- Mounting plate for the switchgear in a kettle's pedestal, slid in from the side.
- Datum: a point midway between the frame's posts, 370 mm above the room's floor; x along the pedestal, y up.
- The frame has M5 threads at x ±230, at y 225 and -220.
- The posts are 520 mm apart. The pedestal's own floor lies at y -251, and a stop button's contacts begin at y 250.
- To carry, 8 kg in all: a 480 mm device rail at y -130, screwed at x ±190; two inverters with M4 tabs at x 10 and 100, y 153 and -13; a filter with tabs at x 190, y 178 and -38; a 190 x 120 circuit board on eight standoffs, centred at (-135, 30).
- An M5 earth stud at (210, -190).
- 120 a year.

One fitter should be able to wire this plate on the bench and then slide it in. In aluminium 5052 it weighs 3.1 kg, and about 11 with its devices; the same plate in steel would weigh 9 kg bare.

At 500 x 480 mm it leaves about 10 mm on each side of the opening, enough to get it past the posts. The corners are rounded to 8 mm.

The thickness of 4.76 mm is there for the threads. Rail, inverters and filter are screwed straight into tapped M4 holes with nearly seven turns each, so nobody has to hold a nut behind the plate. The board's standoffs and the earth stud are pressed into plain holes, of 4.2 and 5 mm.

The four frame holes are 7 mm, with washers of 15 mm under the screw heads; that gives an M5 screw 1 mm each way. The usual 5.5 mm would leave it only 0.25 mm, too little for a welded frame, whose upper and lower threads can easily be 1 mm out over their 445 mm. The washers are 1.2 mm thick, so the screws are M5 x 12, which reach 6 mm into the frame. Everything is flat: laser-cut, then drilled and tapped.

The part in CadQuery (millimetres):

```python
"""Tray."""

import cadquery as cq

STRIP_T = 4.76
EARTH_D = 5
SIDES = (-1, 1)
TRAY = (500, 480)
TRAY_T = STRIP_T
TRAY_SCREWS = [(a, b) for a in (-230, 230) for b in (-220, 225)]
TRAY_HOLE = 7  # M5 with 1 mm each way for the welded frame, under 15 mm washers
DIN_AT = -130
DIN_SCREWS = (-190, 190)
INVERTER, INVERTER_AT, FILTER, FILTER_AT = (72, 150, 140), ((100, 70), (10, 70)), (80, 200, 65), (190, 70)
BOARD_HOLES = [(a, b) for a in (-90, -30, 30, 90) for b in (-55, 55)]
BOARD_AT = (-135, 30)
TRAY_EARTH = (210, -190)


def tab_screws(size):
    """The two screws of a unit that is hung by tabs."""
    return [(0, s * (size[1] / 2 + 8)) for s in SIDES]


UNIT_SCREWS = [(x + a, y + b) for size, (x, y) in ((INVERTER, INVERTER_AT[0]), (INVERTER, INVERTER_AT[1]), (FILTER, FILTER_AT)) for a, b in tab_screws(size)]
STANDOFFS = [(BOARD_AT[0] + a, BOARD_AT[1] + b) for a, b in BOARD_HOLES]

tray = cq.Workplane("XY").box(*TRAY, TRAY_T, centered=(True, True, False)).edges("|Z").fillet(8)
for places, d in ((TRAY_SCREWS, TRAY_HOLE), (UNIT_SCREWS + [(a, DIN_AT) for a in DIN_SCREWS], 4), (STANDOFFS, 4.2), ([TRAY_EARTH], EARTH_D)):
    tray = tray.faces(">Z").workplane(origin=(0, 0, 0)).pushPoints(places).hole(d)

result = tray
```
